Below a spinning 300 mm wafer, this bowl catches 60 °C cleaner and rinse water and leads them to a drain. Measured from the spindle's axis and the deck it stands on, it is clamped by the spindle housing (spigot 75.9 mm, flange 116 mm, four M6 on a 94 mm circle), takes exhaust pipes of 48.3 mm at ±67, -67 and a drain tube of 25 mm at 0, -74, and joins tightly to the chamber's 2 mm floor, which slopes 2 degrees and lies 13 mm up at the axis. A splash cover 410 mm across moves inside it, its lower edge 85 mm up when down and 165 when raised, with ears that reach out over the bowl and come down to 185; a plate inside the chamber's front wall is 224 mm from the axis, two lift posts begin 235 mm to either side, and 24 bowls a year must do with little tooling.

For 24 round shells a year a press tool would not pay, so the bowl is spun over a simple former, in two stages with an anneal between. It is 1.5 mm thick, of 316L for the cleaner's sake, and is electropolished.

The rim's height has a narrow window. At 178 mm it laps the raised cover by 13 mm, so spray thrown outward meets one or the other, and it stays 7 mm under the ears when the cover is down. The outside diameter of 440 mm leaves 13.5 mm round the cover, 4 to the plate at the front wall and 15 to the lift posts.

The floor is a cone that falls 10 degrees inward to a radius of 60 mm. The housing's flange covers the level part inside that to within about 1 mm, so hardly any liquid can stand, and the drain lies right at the cone's foot. The holes for pipes and drain are 0.2 mm larger than the tubes, for welding. The chamber's floor is welded to the cone.

CAD program (FreeCAD, mm):

```python
"""Bowl."""

import math
import FreeCAD as App
import Part
from FreeCAD import Vector


def ring(circle, count, start=45):
    return [(circle / 2 * math.cos(a), circle / 2 * math.sin(a)) for a in (math.radians(start + 360 * k / count) for k in range(count))]


CLEAR = {3: 3.4, 4: 4.5, 5: 5.5, 6: 6.6, 8: 9, 10: 11, 12: 13.5, 16: 18}
WELD_PLAY = 0.2  # round a pipe that is welded into a sheet
SKIN = 1.5
STUB_D = 48.3
BOWL_R, BOWL_FLAT, BOWL_RIM, BOWL_EYE = 220, 60, 178, 76.5
BOWL_SLOPE = 10
BEND_R = 12  # inside
EXHAUST_AT = ring(190, 4)[2:]
DRAIN_AT = [(0, -74)]
DRAIN_D = 25
QUILL_BOLTS = ring(94, 4)


def holes(d, at):
    """Upright cutters through the floor of the bowl."""
    return [Part.makeCylinder(d / 2, BOWL_RIM, Vector(x, y, -1)) for x, y in at]


def bend(centre, radius, start, end):
    """Three points of an arc in the XZ plane, from one angle to another."""
    angles = [math.radians(a) for a in (start, (start + end) / 2, end)]
    return [centre + Vector(radius * math.cos(a), 0, radius * math.sin(a)) for a in angles]


def turned(profile):
    """A closed profile of single points and three-point arcs, revolved about Z."""
    edges = []
    for piece, following in zip(profile, profile[1:] + profile[:1]):
        if len(piece) == 3:
            edges.append(Part.Arc(*piece).toShape())
        edges.append(Part.makeLine(piece[-1], following[0]))
    return Part.Face(Part.Wire(edges)).revolve(Vector(0, 0, 0), Vector(0, 0, 1), 360)


BOWL_FALL = math.tan(math.radians(BOWL_SLOPE))


def make_bowl():
    """Spun. Its cone falls right to the spindle's flange, which covers all that is level, and the drain lies at the foot of the cone."""
    outer_r = BEND_R + SKIN
    cone_top = (BOWL_R - BOWL_FLAT) * BOWL_FALL
    foot = Vector(BOWL_FLAT - outer_r * math.tan(math.radians(BOWL_SLOPE / 2)), 0, outer_r)
    shoulder = Vector(BOWL_R - outer_r, 0, cone_top + outer_r * math.tan(math.radians((90 - BOWL_SLOPE) / 2)))
    slope = BOWL_SLOPE - 90

    bowl = turned([
        [Vector(BOWL_EYE / 2, 0, 0)],
        bend(foot, outer_r, -90, slope),
        bend(shoulder, outer_r, slope, 0),
        [Vector(BOWL_R, 0, BOWL_RIM)],
        [Vector(BOWL_R - SKIN, 0, BOWL_RIM)],
        bend(shoulder, BEND_R, 0, slope),
        bend(foot, BEND_R, slope, -90),
        [Vector(BOWL_EYE / 2, 0, SKIN)],
    ])
    return bowl.cut(
        holes(STUB_D + WELD_PLAY, EXHAUST_AT)
        + holes(DRAIN_D + WELD_PLAY, DRAIN_AT)
        + holes(CLEAR[6], QUILL_BOLTS)
    )


result = make_bowl()
Part.show(result)
```
